Between a worm and the output gear of a small wiping drive, one part must take the worm's motion and pass it on 4.33 times slower. It turns at about 300 rpm on a fixed 5 mm steel pin, between two faces at z = 0 and z = 13.5. The output gear has 52 teeth, module 1, profile shift -0.3, lies 32 mm from the pin and fills z = 0.2 to 7.2. The two-start right-hand worm has normal module 0.7 and a pitch diameter of 5.8 mm; its axis crosses at z = 10.7, 22.74 mm from the pin, 152° round from the output gear, and the worm stage reduces 27.5 to 1. The room's radius is 8.5 mm below z = 6.7 and 21.3 mm above. At worst the output gear pushes back with 77 N. The drive is greased and closed; 120,000 a year.

The ratios give 12 teeth below and 55 above. Both go on one acetal piece, so no joint has to carry torque, and acetal runs greased on steel without a bush.

Twelve teeth would be undercut, so the pinion has a profile shift of +0.3, which matches the other gear's -0.3 and keeps the 32 mm centres. At 77 N a tooth sees about 77 / (7 × 1 × 0.3) = 37 MPa.

The worm wheel is 5 mm wide and 41 mm across. Its teeth lean 14° and would not draw from a straight mould, so they are moulded in a ring that turns on a bearing as the part is pushed out. The ring sits in the mould half that forms the wheel's hollow, and the pinion draws straight from the other half. Hobbing would need a plain rim about 4 mm thick, and a second operation on every part.

The wheel is hollowed from above to a 2.2 mm web, which leaves a rim about 2.4 mm thick under the teeth and keeps the moulding even. Its underside is 0.8 mm or more clear of the output gear.

The bore is 5.2 mm, and the part is 13 mm high, which leaves 0.5 mm of end play.

The model, in CadQuery:

```python
"""Compound gear, on the pin's axis. The brief's z = 0 is z = 24.8 here, and +x points to the output gear."""

import math
import cadquery as cq

SPUR_MODULE = 1
PINION_TEETH = 12
SHIFT = 0.3
BACKLASH = 0.1
GEAR_Z = 25
WORM_WHEEL_RIM_R = 16.6
WORM_Z, WORM_MODULE, WORM_STARTS, WORM_PITCH_D, WORM_WHEEL_TEETH, WORM_WHEEL_W, WORM_BACKLASH = 35.5, 0.7, 2, 5.8, 55, 5, 0.15  # the normal module
WORM_HELIX = math.degrees(math.asin(WORM_STARTS * WORM_MODULE / WORM_PITCH_D))
WORM_PITCH = math.pi * WORM_MODULE / math.cos(math.radians(WORM_HELIX))
WORM_WHEEL_R = WORM_WHEEL_TEETH * WORM_PITCH / (2 * math.pi)
PIN_D = 5
PIN_ANGLE = -62
PIN_PLAY = 0.2


def tan(degrees):
    return math.tan(math.radians(degrees))


def polar(radius, degrees):
    return radius * math.cos(math.radians(degrees)), radius * math.sin(math.radians(degrees))


def turned(points):
    """A (radius, height) outline revolved about the z axis."""
    return cq.Workplane("XZ").polyline(points).close().revolve(360, (0, 0), (0, 1))


def bore(mouth, bottom, d):
    """A hole, d across at its mouth, with a lead-in."""
    lead = math.copysign(0.3, bottom - mouth)
    return turned([(0, mouth), (d / 2 + 0.3, mouth), (d / 2, mouth + lead), (d / 2, bottom), (0, bottom)])


def toothed(module, teeth, shift=0, backlash=BACKLASH, helix=0):
    """The outline of a 20 degree involute gear, with a tooth on +x."""
    slant = math.cos(math.radians(helix))
    pitch, angle = module * teeth / (2 * slant), math.atan(tan(20) / slant)
    base, root, tip = pitch * math.cos(angle), pitch + module * (shift - 1.25), pitch + module * (shift + 1)
    involute = lambda a: math.tan(a) - a
    half = lambda r: math.degrees((module * (math.pi / (2 * slant) + 2 * shift * math.tan(angle)) - backlash) / (2 * pitch) + involute(angle) - involute(math.acos(min(1, base / r))))
    start = max(base, root)
    middle = start + 0.4 * (tip - start)
    gap = 360 / teeth
    face = cq.Workplane("XY").moveTo(*polar(root, -half(start)))
    for k in range(teeth):
        turn = k * gap
        if k:
            face = face.lineTo(*polar(root, turn - half(start)))
        if root < start:
            face = face.lineTo(*polar(start, turn - half(start)))
        face = (
            face.threePointArc(polar(middle, turn - half(middle)), polar(tip, turn - half(tip)))
            .lineTo(*polar(tip, turn + half(tip)))
            .threePointArc(polar(middle, turn + half(middle)), polar(start, turn + half(start)))
        )
        if root < start:
            face = face.lineTo(*polar(root, turn + half(start)))
    return face.close()


WORM_WHEEL_TURN = (-90 - PIN_ANGLE - 180) % (360 / WORM_WHEEL_TEETH)  # a tooth faces the worm as a pinion tooth faces the gear


def make_compound_gear():
    low, high = WORM_Z - WORM_WHEEL_W / 2, WORM_Z + WORM_WHEEL_W / 2
    twist = math.degrees(WORM_WHEEL_W * tan(WORM_HELIX) / WORM_WHEEL_R)
    teeth = toothed(WORM_MODULE, WORM_WHEEL_TEETH, 0, WORM_BACKLASH, WORM_HELIX).val()
    sections = [
        teeth.moved(cq.Location(cq.Vector(0, 0, z), cq.Vector(0, 0, 1), WORM_WHEEL_TURN + side * twist / 2))
        for z, side in ((low, -1), (WORM_Z, 0), (high, 1))
    ]
    wheel = cq.Workplane(obj=cq.Solid.makeLoft(sections))
    pinion = toothed(SPUR_MODULE, PINION_TEETH, SHIFT).extrude(low - GEAR_Z).translate((0, 0, GEAR_Z))
    return (
        wheel.union(pinion)
        .cut(turned([(4.5, low + 2.2), (WORM_WHEEL_RIM_R - 0.2, low + 2.2), (WORM_WHEEL_RIM_R, high), (4.3, high)]))
        .cut(bore(GEAR_Z, high, PIN_D + PIN_PLAY))
    )


result = make_compound_gear()
```
